Please design the moving contact of a 125 A, 690 V AC load break switch. Two work face to face on each pole and share the current. A switch has twelve, which makes 240,000 a year.

It joins two fixed tongues, 3.5 mm thick, whose tips are 10 mm above and below the slider's centre line. The slider carries it sideways for 14 mm: 7 mm of gap, then 7 mm on to the tongues, whose edges are bevelled 2 x 0.7 mm. Apart from the tongues, the pair rests 2.5 mm apart.

The slider is 16 mm from top to bottom. Its pocket is 8.4 mm wide where the bridge rests; over the bridge's back is a loading space 10.5 mm wide and 3.3 mm deep. The bridge must not slip out endways. A leaf spring presses on its back with about 42 N, 13 mm either side of the centre line and 3.75 mm behind the leading edge. In the bridges' path, steel arc plates begin 19 mm from the centre line.

A flat copper bar, 33 x 10 x 3 mm, does this without any fastener. Its middle is notched from behind to 8 mm. It goes in through the wide loading space and drops into the narrow pocket, and the 10 mm ends then hook round the slider with 0.2 mm of play at each side.

The notch is also the tightest section: 8 x 3 mm less the bevel is 23.3 mm². Half of 125 A there is 2.7 A/mm².

At 33 mm long it covers 6.5 mm of each tongue and stays over 2 mm clear of the arc plates. The leading edge has a 2 x 0.7 mm bevel on the contact face. With the tongue's bevel that gives 0.9 mm of lead-in a side, so the bridge rides up and doesn't butt. Of the 7 mm overlap, 3 mm is flat on flat, and the spring presses within it.

It is blanked from ETP strip, the bevel is ground straight along the edge, and then it is tumbled and silver plated.

The model, in CadQuery:

```python
"""Bridge. x = 0 is its leading edge, which takes the arc; the notch behind holds it in the slider."""

import cadquery as cq

BEVEL_W = 2
BEVEL_DEPTH = 0.7
BRIDGE_W, BRIDGE_WAIST, BRIDGE_LENGTH, BRIDGE_T = 10, 8, 33, 3
SLIDER_HALF = 8


def both(points):
    """A half outline and its mirror image below the x axis."""
    return [*points, *[(x, -y) for x, y in reversed(points)]]


end, neck = BRIDGE_LENGTH / 2, SLIDER_HALF + 0.2
bridge = (
    cq.Workplane("XY")
    .polyline(both([(BRIDGE_WAIST, neck), (BRIDGE_W, neck + 0.4), (BRIDGE_W, end), (0, end)]))
    .close()
    .extrude(BRIDGE_T)
    .edges("|Z and (>Y or <Y)")
    .fillet(1.5)
)
lead_in = (
    cq.Workplane("XZ")
    .polyline([(0, 0), (BEVEL_W, 0), (0, BEVEL_DEPTH)])
    .close()
    .extrude(end, both=True)
)

result = bridge.cut(lead_in)
```
